- Keeps a spherical roller bearing from sliding off the end of a fixed pin, where a spring balancer pulls on a robot arm.
- Bearing inner ring: 45 mm bore, about 65 mm outside. The pin ends 0.5 mm below the ring's face and has a central M16 thread, 30 mm deep.
- The rod's eye surrounds the space with a 76 mm bore and swivels slightly.
- The 32 kN pull goes straight from bearing to pin. Only about 2 kN can act along the pin.
- Greasy, dusty place; 400 a year.

The washer must press on the inner ring and touch nothing else. At Ø58 it covers the ring from 45 mm outward and keeps 9 mm from the eye's bore all round. The pin's end lies lower than the ring, so the clamping force reaches the ring first.

It is turned from C45, 6 mm thick, with a 17.5 mm hole for the M16 screw, and zinc-plated. The screw head is 24 mm across, so the washer bends over the gap between head and ring. At 10 kN, five times the side load, that gives about 270 MPa at the hole, which C45 still bears. Full M16 tension would dish it onto the pin, so the screw is tightened only to that force and secured with locking compound.

The model, in FreeCAD:

```python
"""Crank washer, about z. z = 0 is the back of the arm's ear that holds the pin; the washer meets the bearing's ring at z = -78, and the screw's head at z = -84."""

import FreeCAD as App
import Part
from FreeCAD import Vector

LEAD_IN = 0.5
CLEAR = {3: 3.4, 4: 4.5, 5: 5.5, 6: 6.6, 8: 9, 10: 11, 12: 13.5, 16: 17.5, 20: 22}

EYE_BEARING_WIDE = 28
BALANCER_Y = -110
EAR_BACK_Y = -46
CRANK_END = EAR_BACK_Y - BALANCER_Y + EYE_BEARING_WIDE / 2

start = Vector(0, 0, -CRANK_END - 6)
outside = Part.makeCylinder(58 / 2, 6, start)
inside = Part.makeCylinder(CLEAR[16] / 2, 6, start)
washer = outside.cut(inside)

# a lead-in on every outer corner
rims = [e for e in washer.Edges if isinstance(e.Curve, Part.Circle)]
result = washer.makeChamfer(LEAD_IN, rims)
Part.show(result)
```
